A robot's head shows its state by a glowing ring just behind the turning tool barrel, and this piece spreads the light of an LED strip there; 200 are needed a year, for indoor use with splashes. Heights run along the head's axis from the wrist centre: the strip surrounds an 84 mm nose, reaches 86.8 mm diameter and lies between 45.8 and 48.4 mm; the barrel, 90 mm across, begins at 49 mm and must turn freely. Below, the ring meets the head's cast end face, which crosses the axis at 38 mm, leans 10° and also falls 3 % from its middle line to both sides.

The upper edge is square to the axis, but the lower one must follow a face that leans 10° and slopes two ways. The ring is therefore about 1.4 mm high on one side and 18 mm on the other. Turning gives only the round faces, so I print it upright in opal resin, which also scatters the light.

The bore is 88 mm, 0.6 mm clear of the strip all round. The top edge lies at 47.5 mm and leaves 1.5 mm to the turning barrel.

Outside, the ring is 91 mm at the top, close to the barrel's 90 mm, and flares toward the head. Its wall grows from 1.5 mm there to about 3.5 mm at the lowest point, which gives the bonded foot more width.

CAD program (build123d, mm):

```python
"""Tool light ring."""

from build123d import *

DRAFT = 0.03
HEAD_END = Pos(0, 0, 38) * Rot(10, 0, 0)
BARREL_D = 90
BARREL_TOP = 49


def half_section(points):
    return Face(Wire.make_polygon([(r, 0, z) for r, z in points]))


def roofed(at, z):
    """All beyond a face that falls from the parting to both sides."""
    return Solid.extrude(Face(Wire.make_polygon([(x, -150, z + h) for x, h in ((0, 0), (150, -150 * DRAFT), (150, 300), (-150, 300), (-150, -150 * DRAFT))])), (0, 300, 0)).moved(at)


with BuildPart() as ring:
    revolve(half_section([(BARREL_D / 2 - 1, 25), (BARREL_D / 2 + 3, 25), (BARREL_D / 2 + 0.5, BARREL_TOP - 1.5), (BARREL_D / 2 - 1, BARREL_TOP - 1.5)]), Axis.Z)
    add(roofed(HEAD_END, 0), mode=Mode.INTERSECT)

result = ring.part
```
